- Task: one of three planets in a reduction gear of 4.5:1, between a grinder's handwheel and its table feed.
- Sun gear: bronze, 24 teeth. Fixed ring gear: steel, 84 teeth. Both have module 1 and a pressure angle of 20°, and are wider than the planet.
- Axle: parallel to the sun's, 27 mm from it. The planet turns on a sintered bronze bush, 12 mm outside and 10 mm long, which is pressed into it.
- Space along the axle: 10.2 mm between the carrier's face and the axle's head.
- Load: 2 N m at the sun, shared by three planets at 12 mm radius, or 56 N on a tooth. Each tooth is loaded on both flanks in turn.
- Turned by hand both ways, in grease.
- Quantity: 600 a year.

To fit between sun and ring, the planet needs (84 − 24) / 2 = 30 teeth. Its pitch diameter is then 30 mm, which agrees with the centre distance: (24 + 30) / 2 = 27 mm.

It is 10 mm wide, as long as its bush, and keeps 0.2 mm of play on the axle. Tooth bending is low: 56 / (10 × 1 × 0.36) = 16 MPa. Plain C45 is therefore enough, and the teeth need no hardening or grinding.

The teeth are 0.06 mm thinner than nominal at the pitch circle. This gives three planets some freedom in the same ring when their axles aren't placed perfectly.

The bore is 11.98 mm, so that the bush holds by its press fit. Nearly 8 mm of steel remain between it and the tooth roots.

The blank is turned and reamed first. The teeth are then hobbed on that bore, so they run true to it.

The model, in FreeCAD:

```python
"""Planet gear."""

import math
import FreeCAD as App
import Part
from FreeCAD import Vector

GEAR_MODULE = 1
PLANET_TEETH = 30
GEAR_W = 10
GEAR_BACKLASH = 0.06
PRESSURE = math.radians(20)
SIDES = (-1, 1)


def polar(radius, angle):
    return Vector(radius * math.cos(math.radians(angle)), radius * math.sin(math.radians(angle)), 0)


def spline(points):
    curve = Part.BSplineCurve()
    curve.interpolate(points)
    return curve.toShape()


def toothed(count, flank):
    """A toothed outline from one flank's (radius, half angle), root to tip."""
    edges = []
    for k in range(count):
        middle, pitch = 360 * k / count, 360 / count
        rise, fall = ([polar(r, middle + s * a) for r, a in flank] for s in SIDES)
        edges.append(spline(rise))
        edges.append(Part.Arc(rise[-1], polar(flank[-1][0], middle), fall[-1]).toShape())
        edges.append(spline(fall[::-1]))
        edges.append(Part.Arc(fall[0], polar(flank[0][0], middle + pitch / 2), polar(flank[0][0], middle + pitch - flank[0][1])).toShape())
    return Part.Face(Part.Wire(edges))


def involute(module, teeth, backlash):
    """A gear's outline with a tooth on +x."""
    pitch_r = module * teeth / 2

    def half_angle(r):
        roll = math.acos(min(pitch_r * math.cos(PRESSURE) / r, 1))
        return math.degrees(math.pi / 2 / teeth - backlash / 2 / pitch_r + math.tan(PRESSURE) - PRESSURE - math.tan(roll) + roll)

    return toothed(teeth, [(r, half_angle(r)) for r in (pitch_r + module * k for k in (-1.25, -0.6, -0.1, 0.45, 1))])


gear = involute(GEAR_MODULE, PLANET_TEETH, GEAR_BACKLASH).extrude(Vector(0, 0, GEAR_W))
gear = gear.cut(Part.makeCylinder(11.98 / 2, GEAR_W))

result = gear
Part.show(result)
```
